- Centres the spinning bell of a drone's outrunner motor and holds the propeller's hub plate.
- Heights are from the lower face of the lower bearing. The bearings lie at 0 to 5 and 15 to 20 mm, with 8.00 mm bores; their inner rings are 10.6 mm across outside. They must not be pressed over the shaft, as the force would pass the balls.
- The bell's roof lies at 25 to 30 mm and has an 8.00 mm bore.
- The hub plate's underside lies at 36.9 mm. An M4 screw through it reaches 7.5 mm further down.
- Lift pulls the rotor upward with up to 51 N at 5,200 rpm. Drive torque goes from bell to blades directly, not through this part.
- Below the bearing there are 3 mm of room, in a 14 mm hole.
- Spray mist and washing. Yearly need: 300.

Spray mist rules out plain steel, and 303 stainless turns easily. The journal is finished first, then held in a collet for the nose, so both run true.

The 7.98 mm journal slides through the 8.00 mm bearings and is fixed with retaining compound; no press force passes the balls. The bell's seat is 8.04 mm, a press fit. Between them a 10.4 mm collar supports the roof from below. It is narrower than the 10.6 mm inner ring, so it cannot rub on the shield.

A 6 mm groove just under the lower bearing takes a retaining clip, which holds the rotor against lift even if the compound fails: 51 N on the 28 mm² core is under 2 MPa.

The nose ends at 36.9 mm, so the hub plate rests on it. Its M4 thread is 9 mm deep for the 7.5 mm of screw. The shaft ends 2.2 mm below the bearing, inside its room.

The model, in CadQuery:

```python
"""Motor shaft. The lower face of the lower bearing lies at z = 10, so heights here are 10 more than in the brief."""

import math
import cadquery as cq

BELL_ROOF = 35
BELL_TOP = 40
SHAFT_END, SHAFT_D, SHAFT_SEAT_D, SHAFT_COLLAR_D, SHAFT_COLLAR_Z = 7.8, 7.98, 8.04, 10.4, 30.1
CLIP_Z, CLIP_GROOVE_D, CLIP_GROOVE_W = 9.2, 6, 0.8
CLIP_GROOVE = (CLIP_Z - 0.05, CLIP_Z - 0.05 + CLIP_GROOVE_W)
BLADE_ROOT_T = 4.5
THRUST_WASHER_T = 1.6
BLADE_WAVE = 0.8
BLADE_Z = BELL_TOP + THRUST_WASHER_T + BLADE_ROOT_T / 2
HUB_Z = BLADE_Z + BLADE_ROOT_T / 2 + BLADE_WAVE


def tapped(z, d, pitch, depth):
    """A blind thread, with the tap drill three pitches deeper."""
    drill_r = (d - pitch) / 2
    drill_end = z - depth - 3 * pitch
    # The hole ends in a carbide drill's point.
    tip = drill_end - drill_r * math.tan(math.radians(20))
    return spun([(0, z), (d / 2, z), (d / 2, z - depth), (drill_r, z - depth), (drill_r, drill_end), (0, tip)])


def spun(profile):
    """Revolves a profile of (radius, z) about z."""
    return cq.Workplane("XZ").polyline(profile).close().revolve(360, (0, 0), (0, 1))


SHAFT_THREAD, SHAFT_NOSE_D = 9, 7.8

r, groove = SHAFT_D / 2, CLIP_GROOVE
shaft = spun([
    (0, SHAFT_END), (r - 0.4, SHAFT_END), (r, SHAFT_END + 0.4),
    (r, groove[0]), (CLIP_GROOVE_D / 2, groove[0]), (CLIP_GROOVE_D / 2, groove[1]), (r, groove[1]),
    (r, SHAFT_COLLAR_Z), (SHAFT_COLLAR_D / 2, SHAFT_COLLAR_Z), (SHAFT_COLLAR_D / 2, BELL_ROOF),
    (SHAFT_SEAT_D / 2, BELL_ROOF), (SHAFT_SEAT_D / 2, BELL_TOP), (SHAFT_NOSE_D / 2, BELL_TOP + 0.5),
    (SHAFT_NOSE_D / 2, HUB_Z - 0.3), (SHAFT_NOSE_D / 2 - 0.3, HUB_Z), (0, HUB_Z),
])
shaft = shaft.cut(tapped(HUB_Z, 4, 0.7, SHAFT_THREAD))

result = shaft
```
